A rotary table's main ball bearing, 26 mm outside, must be held down in its housing against a 15 N pull on the table, in 3,000 units a year. Its outer ring stands up to 0.2 mm proud of the floor of a 37 mm recess, which has four M2.5 threads on a 31 mm circle for button screws with heads 1.4 mm high. A hub 19.5 mm across turns inside, and the table's underside turns 2.8 mm above the bearing's face.

Height decides this part: 2.8 mm less the 1.4 mm screw heads leaves 1.4 mm for plate and clearance. A flat steel ring 1 mm thick keeps 0.4 mm under the turning table. The pull is only 15 N over four screws, so 1 mm of C45 is enough.

It has no form beyond its outline, so it is laser-cut, tumbled to take off burrs that could scratch the bearing or come loose, and zinc plated.

The outside is 36.4 mm, an easy drop into the 37 mm recess. The bore is 23.5 mm: it covers the outer ring by 1.25 mm a side and stays 2 mm clear of the turning hub. Four 2.9 mm holes allow for the tolerance of cut holes against tapped ones. Because the bearing stands proud, the ring bears on it before it reaches the recess's floor, and the screws' pull goes into the bearing.

CAD program (FreeCAD, mm):

```python
"""Ring collar."""

from math import cos, radians, sin

import FreeCAD as App
import Part
from FreeCAD import Vector

PLAY = 0.1  # a side, in moulded and laser-cut openings
CLEAR = {2.5: 2.7, 3: 3.4, 4: 4.5}
COLLAR_D, COLLAR_BORE, COLLAR_T = 36.4, 23.5, 1
COLLAR_M = 2.5
COLLAR_PCD = 31


def polar(radius, angle):
    return radius * cos(radians(angle)), radius * sin(radians(angle))


COLLAR_SCREWS = [polar(COLLAR_PCD / 2, a) for a in range(45, 360, 90)]

collar = Part.makeCylinder(COLLAR_D / 2, COLLAR_T)
holes = [Part.makeCylinder(COLLAR_BORE / 2, COLLAR_T + 2, Vector(0, 0, -1))]
for x, y in COLLAR_SCREWS:
    holes.append(Part.makeCylinder(CLEAR[COLLAR_M] / 2 + PLAY, COLLAR_T + 2, Vector(x, y, -1)))

result = collar.cut(holes)
Part.show(result)
```
